Half of the central spine of a bridge-shaped robot that crosses a row of solar modules.

- Length available: 1,010 mm from the tail bogie's face to the middle of the splice.
- Bogie end: goes over a plug 65.6 x 80.6 mm (wide x high) and 20 mm long, with three M6 threads in each side, 10 mm from the bogie's face and 18 mm apart in height.
- Splice end: two plates inside, top and bottom, with M5 threads 22 mm either side of the middle, 25.5 mm from the end.
- An 8 mm cable with its plug enters through one side, 41 mm from the bogie and 5.5 mm above the axis, through a grommet that needs a 30 mm hole.
- Free height: 65 mm below the axis, 50 above; but only 44 below at the bogie, over the brush's slide, and 42.5 above at the splice, where a saddle that ties the spine to the robot's rails rests on it under the top two screws.
- Load: 220 N m sideways at the bogie if one end of the robot sticks.
- Outdoors. 300 a year.

A closed tube suits this job: it fits over the plug, resists twist and shelters the cable. I take rectangular 6063-T6 tube, 70 x 85 mm with a 2 mm wall, which leaves 0.4 mm of play on the plug.

The wall is checked at three places. At the 30 mm cable hole, even the full 220 N m gives only about 21 MPa. At the plug, 220 N m over the 70 mm width is 3.1 kN per side, or 1.05 kN for each of three screws. That presses on the wall with 1,050 / (6 x 2) = 87 MPa, still well below the alloy's yield. The splice is pressed hardest: if the robot's other end sticks, the tail's wheels push with 126 N a metre away from these screws, which is 126 N m. Over the 44 mm between the screws, and shared by two plates, that is 1.43 kN per screw, or 1,430 / (5 x 2) = 143 MPa, under the yield of 170 MPa but with little to spare.

The tube is sawn to 1,009.5 mm, half a millimetre short, so that the two halves never butt before the screws line up. All holes are drilled in a jig, those for screws straight through both walls. The ends are broken by 0.3 mm, and the tube is anodised.

The part in CadQuery (millimetres):

```python
"""Tail beam."""

import cadquery as cq

SIDES = (-1, 1)
BRACKET = 3
CLEAR = {3: 3.4, 4: 4.5, 5: 5.5, 6: 6.6, 8: 9}
EDGE_BREAK = 0.3  # cut edges that a hand meets are brushed to this, on pieces too large to tumble
GROMMET_HOLE = 30
TAIL_Y = 2384
BEAM_W = 70
BEAM_H = 85
BEAM_WALL = 2
BEAM_R = 3
BEAM_GAP = 1
BEAM_CABLE, BEAM_SCREW_ZS = (41, 5.5), (-18, 0, 18)  # in its side walls, where the screws take the moment of one drive leading the other
BEAM_PLUG_L = 20
CROSS_Y = 1371
SPLICE_X = 22
SPLICE_YS = (-14, 26)

TAIL_BEAM = (TAIL_Y - BRACKET - CROSS_Y - BEAM_GAP / 2, SPLICE_YS[1] - BEAM_GAP / 2)


def rounded_bar(width, height, radius, length):
    return cq.Workplane("XZ").rect(width, height).extrude(length).edges("|Y").fillet(radius)


def make_beam(length, splice):
    """It starts at its bogie and runs toward the span."""
    bore = rounded_bar(BEAM_W - 2 * BEAM_WALL, BEAM_H - 2 * BEAM_WALL, BEAM_R - BEAM_WALL, length)
    top = cq.Workplane("XY", origin=(0, 0, BEAM_H / 2))
    side = cq.Workplane("YZ", origin=(BEAM_W / 2, 0, 0))
    return (
        rounded_bar(BEAM_W, BEAM_H, BEAM_R, length)
        .cut(bore)
        .faces("<Y or >Y")
        .edges()
        .chamfer(EDGE_BREAK)
        .copyWorkplane(top)
        .pushPoints([(s * SPLICE_X, splice - length) for s in SIDES])
        .hole(CLEAR[5])
        .copyWorkplane(side)
        .pushPoints([(-BEAM_PLUG_L / 2, z) for z in BEAM_SCREW_ZS])
        .hole(CLEAR[6])
        .copyWorkplane(side)
        .pushPoints([(-BEAM_CABLE[0], BEAM_CABLE[1])])
        .hole(GROMMET_HOLE, BEAM_WALL)
    )


result = make_beam(*TAIL_BEAM)
```
